Forearm shell of a prosthesis, ten a year. x runs to the wrist, y to the thumb, z out of the hand's back; angles run from y to z.
- Upper-arm cuff: axis through (8, 16, -4), leaning 14° from z toward y. Ears of 14 mm radius, with faces 35 mm each side; 8 mm bushes, tapped M3, end at 38 mm. Swing 0 to 105°, 1 mm clear of a 53 x 59 mm arm.
- Limb cup: bonded oval rim, 68 x 70.4 mm, x 31 to 49.
- Wrist, x = 273: oval plug 42 x 30 mm, 16 mm long, eight radial 2.9 mm screws; the hand is 54 x 42 mm.
- Light box with cover, 73 x 33 mm: base 28 mm from the x axis at x = 153, 162°, sloping 4.4°; two 2.2 mm screws.
- Button boss: 18 mm, with a 13 mm spigot, at x = 222, 197°.
- Air tube, 3 mm, out at x = 60, -19°.
- Outside: glued stones, and four 1 mm light fibres.
- Pull: 56 N.

Everything else in the forearm hangs on this shell, so it is one piece. It is 77 x 85 mm near the elbow, where it clears the cup's rim, and narrows to 53 x 41 mm to meet the hand. The wall is 3 mm.

Powder printing in PA12 makes the curved hollow without supports or tooling. The shell stands on its elbow end, so that its sections stay true.

On each side a low swelling reaches over the cuff's ear. The bush enters it by 2.7 mm, so half the pull gives 28 / (8 x 2.7) = 1.3 MPa. A 1.8 mm wall lies under the screw's head, which is sunk.

The crook is cut 1 mm outside the arm's outline at 105°. The limb cup pushes against a shoulder. The light box gets a flat recess with backing inside, because the recess would cut right through the curved wall. Fibres lie in shallow grooves, and the air tube ends in a boss inside the wall.

CAD program (FreeCAD, mm):

```python
"""Socket."""

import math
import FreeCAD as App
import Part
from FreeCAD import Vector

FOREARM = 273
ELBOW_AT, ELBOW_TILT = (8, 16, -4), -14
ELBOW_RANGE = 105
PLAY, FIT = 0.2, 0.4  # at a seam between printed pieces; across a pocket or spigot, whose sintered faces stray 0.15
SMALL_PILOT = 1.8
LARGE_CLEAR = 3.2
LARGE_HEAD = 6.0
M3_CLEAR = 3.4
M3_HEAD = 6.2
SOCKET_ROWS = [(10, 36.5, 39), (32, 38.5, 42), (58, 38.5, 42.5), (105, 36, 38), (160, 32.5, 30), (220, 28, 22.5), (250, 26.5, 20.5), (FOREARM, 26.5, 20.5)]  # x, half width, half height
SOCKET_WALL, CROOK_PLAY = 3, 1  # at full bend the rim keeps so far from the arm in the cuff
RIM_AT, RIM_SLANT = 14.5, (-5, 2.5)
VENT, VENT_D, CUP_VENT = (107, 122), 4, (60, -19)  # x and angle round the socket: the shell's own vent by the light box, and that of the limb cup
PLUG_OVAL, PLUG_LONG = (21, 15), 16
SOCKET_SCREWS, SOCKET_SCREW_SEAT = 8, 2.9  # driven for good before the stones go over them
VENT_TUBE = (3, 2)
VENT_BOSS = (6.4, 9)
VENT_SEAT = 5
VENT_SLANT = 45
CUP_ROWS = [(31, 25.5, 30), (55, 25.5, 29.5), (80, 24, 27.5), (96, 19, 21.5), (105, 12, 13), (109, 4, 4)]
CUP_RIM = (34, 35.2)
CUP_RIM_LONG = 18
BOSS_AT = (222, 197)
BOSS_D = 18
BOSS_SPIGOT = 13
UPPER_LINE = [(40, -34), (52, -29), (90, -2), (122, 21), (146, 35), (177, 55), (206, 80), (222, 96), (238, 111), (255, 118), (272, 120)]
MIDDLE_LINE = [(44, -18), (60, -7), (95, 30), (123, 58), (147, 74), (170, 89), (198, 107), (221, 121), (238, 130), (250, 130), (257, 127)]
LOWER_LINE = [(47, 97), (62, 90), (80, 81), (104, 81), (133, 87), (153, 94), (181, 108), (200, 119), (213, 126)]
FIBRE_D = 1
FIBRE_BESIDE = 2.4
FIBRES = [(UPPER_LINE, 1, 205, 72), (MIDDLE_LINE, -1, 195, 72), (MIDDLE_LINE, 1, 150, 48), (LOWER_LINE, -1, 140, 56)]  # line, side, from x, to x
SWELLING_ANGLE = -35
SWELLING_ROWS = [(-14, 1.5, 35, 37, 0), (-12.5, 6.3, 33, 39.3, 0), (-9.5, 10.3, 31.5, 41, 0), (-5, 13.1, 30.5, 42.3, 0), (0, 14, 30, 43, 0), (8, 14.5, 27, 43.3, -8),
                 (17, 15, 26, 44, -16), (26, 14.5, 28, 44.7, -16), (34, 13, 32, 44.7, -10), (40, 10, 36, 43.7, -4), (45, 6, 38.5, 42.2, 0), (48, 2, 39.5, 41, 0)]
INNER_RISE = (3, 36, 11)  # the inner one is higher by so much, so far along it, over so long
EAR, EAR_FACE, EAR_PLAY = 14, 35, 0.3  # radius of the cuff round the pivot, the face on which the socket turns, and the gap between them
EAR_END = 45  # the angle at which an ear's round runs into the slanted edge of the cuff's point
BUSH_D = 8
BUSH_PILOT = 2.7
BUSH_END = EAR_FACE + EAR_PLAY + BUSH_PILOT
PIVOT_WALL = 1.8
CUFF_ROWS = [(-132, 31.5, 31, 6), (-85, 31, 32, 2.5), (-45, 30, 33.5, -0.5), (-10, 29, 32.5, -0.5), (25, 29, 32, 0)]  # x, half depth, half width, lean
CUFF_WALL = 2.4
CUFF_POINT = (-6, -13)
BOX_AT, BOX_ANGLE, BOX_SEAT, BOX_SLOPE = 153, 162, 28, 4.4
BOX_LONG = 71
BOX_WIDE = 31
COVER_WALL, COVER_LIP = 1.6, 0.5
BOX_SEAT_SIZE = [size + COVER_WALL + 2 * (COVER_LIP + PLAY) for size in (BOX_LONG, BOX_WIDE)]
BOX_SCREWS = (-27, 13)
FIBRE_EXIT = 29
LIGHT_LEAD_AT = (-31, 8)


def frame(at=(0, 0, 0), x=0, y=0, z=0):
    """A placement at a point, turned about its own x, then y, then z."""
    turn = App.Rotation(Vector(1, 0, 0), x) * App.Rotation(Vector(0, 1, 0), y) * App.Rotation(Vector(0, 0, 1), z)
    return App.Placement(Vector(*at), turn)


def facing(point, way):
    """A placement at a point, with its z along way."""
    return App.Placement(point, App.Rotation(Vector(0, 0, 1), way))


def moved(shape, place):
    return shape.transformed(place.toMatrix())


ELBOW = frame(ELBOW_AT, ELBOW_TILT)
RIM = frame((RIM_AT, 0, 0), 0, *RIM_SLANT)
FULL_BEND = ELBOW * frame(z=-ELBOW_RANGE)
SWELLING = ELBOW * frame(z=SWELLING_ANGLE)
PIVOTS = [frame(x=flip) for flip in (0, 180)]
LIGHT = frame(x=BOX_ANGLE - 90) * frame((BOX_AT, 0, BOX_SEAT), y=BOX_SLOPE)


def between(rows, x):
    """The row at x, on a smooth curve through the rows."""
    x = min(max(x, rows[0][0]), rows[-1][0])
    k = max(i for i, row in enumerate(rows[:-1]) if row[0] <= x)
    before, a, b, after = rows[max(k - 1, 0)], rows[k], rows[k + 1], rows[min(k + 2, len(rows) - 1)]
    step = b[0] - a[0]
    t = (x - a[0]) / step
    return [
        (1 + 2 * t) * (1 - t) ** 2 * p + t * t * (3 - 2 * t) * q + step * t * (1 - t) * ((1 - t) * (q - o) / (b[0] - before[0]) - t * (r - p) / (after[0] - a[0]))
        for o, p, q, r in zip(before, a, b, after)
    ]


def steps(start, end, count):
    return [start + (end - start) * k / count for k in range(count + 1)]


def bell(x, long):
    return math.exp(-((x / long) ** 2))


def outline(x, y0, y1, z0, z1, below=2, above=2, lean=0, count=20):
    """Points round a section across x. Its fullness below and above is 2 for an ellipse, and more for a squarer shape."""
    points = []
    for turn in steps(0, 2 * math.pi, count)[:-1]:
        c, s = -math.sin(turn), -math.cos(turn)
        n = above if s > 0 else below
        reach = (abs(c) ** n + abs(s) ** n) ** (-1 / n)
        y, z = reach * c * (y1 - y0) / 2, reach * s * (z1 - z0) / 2
        points.append(Vector(x, (y0 + y1) / 2 + y, (z0 + z1) / 2 + z + y * lean / 100))
    return points


def loop(points):
    curve = Part.BSplineCurve()
    curve.interpolate(Points=points, PeriodicFlag=True, Parameters=steps(0, len(points), len(points)))
    return Part.Wire([curve.toShape()])


def section(*row):
    return loop(outline(*row))


def lofted(rows):
    return Part.makeLoft([section(*row) for row in rows], True, False, False, 8)


def oval_body(rows):
    """A solid through ellipses (x, half width, half height)."""
    return lofted([(x, -a, a, -b, b) for x, a, b in rows])


def oval_prism(x, a, b, long):
    """A straight solid along x from an ellipse (half width, half height)."""
    wide, high = Vector(x, a, 0), Vector(x, 0, b)
    major, minor = (wide, high) if a >= b else (high, wide)
    edge = Part.Ellipse(major, minor, Vector(x, 0, 0)).toShape()
    return Part.Face(Part.Wire([edge])).extrude(Vector(long, 0, 0))


def on_oval(x, a, b, angle):
    """A frame on an ellipse across x, with its z pointing outward."""
    c, s = math.cos(math.radians(angle)), math.sin(math.radians(angle))
    return facing(Vector(x, a * c, b * s), Vector(0, b * c, a * s))


def rod(start, end, d):
    way = end - start
    return Part.makeCylinder(d / 2, way.Length, start, way)


def upright(z0, z1, d, x=0, y=0):
    """A rod along z."""
    return rod(Vector(x, y, z0), Vector(x, y, z1), d)


def socket_point(x, angle):
    _, a, b = between(SOCKET_ROWS, x)
    return Vector(x, a * math.cos(math.radians(angle)), b * math.sin(math.radians(angle)))


def on_socket(x, angle):
    """Point and outward normal of the socket's skin."""
    around = socket_point(x, angle + 1) - socket_point(x, angle - 1)
    along = socket_point(x + 1, angle) - socket_point(x - 1, angle)
    return socket_point(x, angle), around.cross(along).normalize()


def socket_body(inset=0, start=SOCKET_ROWS[0][0], end=FOREARM):
    return oval_body([(x, *(half - inset for half in between(SOCKET_ROWS, x)[1:])) for x in steps(start, end, 30)])


def per_mm(x, angle):
    """Degrees round the socket for one millimetre."""
    return 2 / (socket_point(x, angle + 1) - socket_point(x, angle - 1)).Length


def beside(line, x, distance):
    """The angle of a path that keeps its distance from a line of stones."""
    angle = between(line, x)[1]
    slope = (between(line, x + 1)[1] - between(line, x - 1)[1]) / 2
    return angle + distance * math.hypot(per_mm(x, angle), slope)


def fibre_path(line, side, start, end, depth=0.3 * FIBRE_D):
    places = [on_socket(x, beside(line, x, side * FIBRE_BESIDE)) for x in steps(start, end, 10)]
    return [point - normal * depth for point, normal in places]


def fibre_inlet(line, side, start, end):
    """Where a fibre leaves the inside of the socket, ahead of its groove."""
    x = start + 12
    point, normal = on_socket(x, beside(line, x, side * FIBRE_BESIDE))
    return point - normal * (SOCKET_WALL + 2)


def fibre_curve(fibre):
    curve = Part.BSplineCurve()
    curve.interpolate([fibre_inlet(*fibre), *fibre_path(*fibre)])
    return curve.toShape()


def fibre_groove(fibre):
    path = fibre_curve(fibre)
    start = path.FirstParameter
    circle = Part.Circle(path.valueAt(start), path.tangentAt(start), FIBRE_D * 0.7)
    return Part.Wire([path]).makePipeShell([Part.Wire([circle.toShape()])], True, False)


def socket_screw_frames():
    return [on_oval(FOREARM - PLUG_LONG / 2, *PLUG_OVAL, (k + 0.5) * 360 / SOCKET_SCREWS) for k in range(SOCKET_SCREWS)]


ARM_IN_CUFF = [half - CUFF_WALL + CROOK_PLAY for half in CUFF_ROWS[-1][1:3]]


def upper_arm():
    """The room that the wearer's upper arm needs at full bend."""
    return moved(oval_prism(0, *ARM_IN_CUFF, -80), FULL_BEND)


def swelling(side):
    """Over the outer pivot (side 1) or the inner one."""
    rise = lambda x: (side < 0) * INNER_RISE[0] * bell(x - INNER_RISE[1], INNER_RISE[2])
    return moved(lofted([(x, -half, half, *sorted((side * z0, side * (z1 + rise(x)))), 2.2, 2.2, side * lean) for x, half, z0, z1, lean in SWELLING_ROWS]), SWELLING)


CUFF_END = CUP_ROWS[0][0] - ELBOW_AT[0]


def ear_room():
    """What the cuff's ears and points sweep between the two swellings."""
    half = EAR_FACE + EAR_PLAY
    ear = upright(-half, half, 2 * (EAR + 2 * EAR_PLAY))
    cuff = moved(Part.makeBox(60, 2 * EAR, 2 * half, Vector(-60, -EAR, -half)), frame(z=-ELBOW_RANGE))
    end = math.radians(EAR_END)
    corners = [(-EAR, 0), (-EAR, -EAR), (CUFF_END + 1, -EAR), (CUFF_END + 1, CUFF_POINT[0]), (CUFF_END, CUFF_POINT[0]), (EAR * math.cos(end), EAR * math.sin(end))]
    points = [Vector(x, y, -half) for x, y in corners]
    point = Part.Face(Part.makePolygon(points + points[:1])).extrude(Vector(0, 0, 2 * half))
    return moved(ear.multiFuse([cuff, point]).removeSplitter(), ELBOW)


def over_socket(x, angle, height):
    point, normal = on_socket(x, angle)
    return facing(point + normal * height, normal)


BOSS = over_socket(*BOSS_AT, PLAY)


def vent_outlet():
    """On the socket's skin, with z slanting inward and toward the wrist."""
    point, normal = on_socket(*CUP_VENT)
    return facing(point, Vector(math.tan(math.radians(VENT_SLANT)), 0, 0) - normal)


def vent_boss():
    return upright(0, VENT_BOSS[1], VENT_BOSS[0])


def vent_bores():
    """The air's way through a boss, and the tube's seat."""
    long = VENT_BOSS[1]
    return [upright(-VENT_SEAT, long, VENT_TUBE[1] + FIT), upright(long - VENT_SEAT, long + 1, VENT_TUBE[0] + PLAY)]


seat = CUP_ROWS[0][0] + CUP_RIM_LONG
socket = socket_body()
socket = socket.cut(moved(Part.makeBox(20, 100, 100, Vector(-20, -50, -50)), RIM))
socket = socket.multiFuse([swelling(side) for side in (1, -1)])
socket = socket.fuse(moved(upright(-SOCKET_WALL - 2, 0, BOSS_D), BOSS))
socket = socket.cut(socket_body(SOCKET_WALL, seat + 2, FOREARM - PLUG_LONG - 2))

# seat and shoulder for the limb cup
for ease, depth in ((FIT / 2, seat), (-1.5, seat + 3)):
    socket = socket.cut(oval_prism(0, *(half + ease for half in CUP_RIM), depth))

# the crook of the elbow, and the pivots
socket = socket.cut([ear_room(), upper_arm()])
socket = socket.cut(moved(Part.makeBox(60, 2 * EAR, 120, Vector(-2 * EAR - 60, -EAR, -60)), FULL_BEND))
for pivot in PIVOTS:
    place = ELBOW * pivot * frame((0, 0, BUSH_END))
    socket = socket.cut(moved(upright(-2 * BUSH_PILOT, 0, BUSH_D + PLAY), place))
    socket = socket.cut(moved(upright(0, PIVOT_WALL, M3_CLEAR), place))
    socket = socket.cut(moved(upright(PIVOT_WALL, PIVOT_WALL + 10, M3_HEAD), place))
socket = socket.cut(moved(upright(-2 * SOCKET_WALL, 0, BOSS_SPIGOT + FIT), BOSS))

# seat of the light box, with its backing and the ways for lead and fibres
long, wide = BOX_LONG + 8, BOX_WIDE - 2
backing = moved(Part.makeBox(long, wide, 2.5, Vector(-long / 2, -wide / 2, -2.5)), LIGHT)
socket = socket.fuse(backing.common(socket_body(0.5)))
socket = socket.multiFuse([moved(upright(-7, 0, 6, x), LIGHT) for x in BOX_SCREWS])
socket = socket.cut([moved(upright(-7, 0, SMALL_PILOT, x), LIGHT) for x in BOX_SCREWS])
long, wide = BOX_SEAT_SIZE
corner = Vector(-COVER_WALL / 2 - long / 2, -COVER_WALL / 2 - wide / 2, 0)
socket = socket.cut(moved(Part.makeBox(long, wide, 20, corner), LIGHT))
socket = socket.cut(moved(Part.makeBox(9, 18, 8, Vector(FIBRE_EXIT - 4.5, -9, -4)), LIGHT))
socket = socket.cut(moved(upright(-4, 4, 5, *LIGHT_LEAD_AT), LIGHT))

# wrist
socket = socket.cut(oval_prism(FOREARM, *(half + FIT / 2 for half in PLUG_OVAL), -PLUG_LONG - 4))
for place in socket_screw_frames():
    socket = socket.cut(moved(upright(SOCKET_SCREW_SEAT, SOCKET_SCREW_SEAT + 6, LARGE_HEAD), place))
    socket = socket.cut(moved(upright(SOCKET_SCREW_SEAT - 4, SOCKET_SCREW_SEAT, LARGE_CLEAR), place))
point, normal = on_socket(*VENT)
socket = socket.cut(rod(point + normal, point - normal * (SOCKET_WALL + 1), VENT_D))
socket = socket.fuse(moved(vent_boss(), vent_outlet()).common(socket_body(0.5)))
socket = socket.cut([moved(bore, vent_outlet()) for bore in vent_bores()])
for fibre in FIBRES:
    socket = socket.cut(fibre_groove(fibre))

result = socket.removeSplitter()
Part.show(result)
```
